- Stops a small air piston softly at each end of its 13 mm stroke. One design should serve both ends.
- Front place: on an 8 mm rod, against the piston's face, landing on a plastic flange of 15 mm diameter.
- Rear place: on an 8 mm neck, 1 mm wide, behind a 9.4 mm lip. The piston that lands there has a 10 mm recess in its middle.
- Cylinder bore: 20 mm, air must pass around the edge.
- Load: up to 220 N standing; arrival at 87 mm/s.
- It must stay in place without glue and let the piston leave at once.
- Greased air, -30 to 82 °C.
- 6,000 a year.

A flat ring does both jobs, so I cut it from 1 mm NBR sheet of 90 Shore A on a steel-rule die; a mould would add nothing to a shape this plain.

The 7.5 mm hole stretches by 7% on the 8 mm rod or neck, which holds the pad. To get behind the lip it stretches by 25% for a moment. The outside is 16 mm, leaving 2 mm all round for air.

At the front the flange meets about 105 mm² of rubber, so 220 N gives 2.1 MPa. I expect it to give about 0.1 mm, to be tested.

A flat ring can cling to the piston like a suction cup. Two 1.5 mm holes, 5.9 mm from the centre, let air in between. They lie outside the piston's 10 mm recess, in the area that really touches.

CAD program (build123d, mm):

```python
"""Shock pad."""

from build123d import *

ON_BASE = (Align.CENTER, Align.CENTER, Align.MIN)
PAD_OD, PAD_ID, PAD_T = 16, 7.5, 1  # shock pads of 90 Shore A: 7 bar squeezes them by 0.1
PAD_VENT_D = 1.5  # two holes keep a pad from clinging to the piston as a suction cup
PAD_VENTS_AT = [(0, side * (PAD_OD + PAD_ID) / 4) for side in (-1, 1)]

with BuildPart() as pad:
    Cylinder(PAD_OD / 2, PAD_T, align=ON_BASE)
    Hole(PAD_ID / 2)
    with Locations(PAD_VENTS_AT):
        Hole(PAD_VENT_D / 2)

result = pad.part
```
